In each hip and ankle of a robot, one servo must also carry a bearing of a second axis, which crosses its own at a right angle. This part spans the servo and holds that bearing's pin.

Datum: the second axis = z, with z = 0 at the pin's seat and z toward the servo.
- Servo: 34 mm across its flange faces (x = ±17), flank at z = 4. M2.5 threads in both faces at z = 6.8, y = −4 and 18. Raised covers start at z = 10.1.
- Pin: a spigot 4.17 mm across and 1 mm long, held by an M3 screw that needs a thread here.
- A 28 mm hub turns 0.5 mm outside the seat.
- Radial load on the pin: 100 N, 3.5 mm outside the seat.
- Leg plates swing outside x = ±24.
- Quantity: 24 a year.

A U of sheet does this: a web for the pin and two cheeks for the servo. I cut and fold it from 2 mm 5052-H32, which takes a 2 mm inside radius.

The cheeks are 34.2 mm apart inside, so the servo has 0.1 mm on each side. They end at z = 9.8, 0.3 mm short of the covers, and each has two screw holes 22 mm apart. These holes begin only 1.45 mm from the bend, and folding would draw them oval, so I leave them out of the flat cut and drill them 2.7 mm after folding.

The hub leaves only 0.5 mm outside, so nothing may stand proud there. One 4.2 mm hole does two jobs: a clinch nut M3 is pressed in from the inside and fills 0.9 mm of it, and the pin's 1 mm spigot enters the remaining 1.1 mm from outside. The web's inner face is 2 mm from the servo's flank, room for the nut's 1.5 mm head. The spigot takes the 100 N straight into the sheet.

The model, in CadQuery:

```python
"""Saddle. Spans the pitch servo's free side and carries the idler of the roll axis; z = 0 is its outer face."""

import cadquery as cq

SHEET = 2
BEND_R = SHEET  # inside radius
CLEAR = {2: 2.2, 2.5: 2.7, 3: 3.2}
NUT_HOLE = 4.2
FIT = 0.1
HALF, COVER, FLANGE = 20.1, 14, 17
ROW, ROWS = 17.3, (4, -18)
COVER_GAP = 0.3
LUG_X = FLANGE + FIT
SADDLE_Y = HALF + 2 * SHEET
SADDLE_Z = (-11, 21.5)

t, (low, high) = SHEET, SADDLE_Z
flat = LUG_X - BEND_R
outer_r = BEND_R + t
top = SADDLE_Y - COVER - COVER_GAP

saddle = (
    cq.Workplane("XZ", origin=(0, high, 0))
    .moveTo(-flat, 0)
    .lineTo(flat, 0)
    .tangentArcPoint((outer_r, outer_r))
    .lineTo(LUG_X + t, top)
    .lineTo(LUG_X, top)
    .lineTo(LUG_X, outer_r)
    .tangentArcPoint((-BEND_R, -BEND_R))
    .lineTo(-flat, t)
    .tangentArcPoint((-BEND_R, BEND_R))
    .lineTo(-LUG_X, top)
    .lineTo(-LUG_X - t, top)
    .lineTo(-LUG_X - t, outer_r)
    .tangentArcPoint((outer_r, -outer_r))
    .close()
    .extrude(high - low)
    .edges("|X and >Z")
    .fillet(1.5)
)

# takes the nut from inside, and the idler pin's spigot from outside
saddle = saddle.cut(cq.Workplane("XY").circle(NUT_HOLE / 2).extrude(2 * t, both=True))

saddle = saddle.cut(
    cq.Workplane("YZ")
    .pushPoints([(-y, SADDLE_Y - ROW) for y in ROWS])
    .circle(CLEAR[2.5] / 2)
    .extrude(2 * LUG_X, both=True)
)

result = saddle
```
